Twenty-four bare magnets on a motor track need a skin that keeps chips and dropped tools from scratching them. They are 60 × 10 mm blocks at 12 mm pitch, all turned 4° in plan, on a plate 288 mm long, at one end of which the next plate's skin begins. The skin is bonded to their faces; a coil runs past 1.0 mm above those faces and must keep at least 0.7 mm of free air. Screw heads begin 31.7 mm either side of the centre line. The need is 300 a year.

Anything on the magnets takes room from the air gap, so the skin is 0.2 mm thick and leaves 0.8 mm of free air. It must not be magnetic, or it would lead flux from pole to pole before it reached the coil. Stainless 304 foil meets that, resists scratches and needs no coating.

The outline is 61 mm wide, 0.2 mm past the turned magnets' corners at each side and 1.2 mm clear of the screw heads. It is 287 mm long, so two skins meet with a 1 mm gap and never overlap into the coil's path.

The ends lean by 4° to follow the last magnets, and the corners are rounded to 1 mm so that they lift less easily. Laser cutting suits 300 flat pieces a year.

The model, in CadQuery:

```python
"""Long magnet cover."""

import math
import cadquery as cq

SKEW = 4
YOKE_LONG = 288
SKIN_W, SKIN_T = 61, 0.2


def skewed_outline(width, length):
    """A magnet plate's outline: its ends follow the skew of the magnets."""
    lean, w, half = width / 2 * math.tan(math.radians(SKEW)), width / 2, length / 2
    return [(-w, -half - lean), (w, -half + lean), (w, half + lean), (-w, half - lean)]


def skin_outline(length):
    return skewed_outline(SKIN_W, length - 1)


length = YOKE_LONG

result = (
    cq.Workplane("XY")
    .polyline(skin_outline(length))
    .close()
    .extrude(SKIN_T)
    .edges("|Z")
    .fillet(1)
)
```
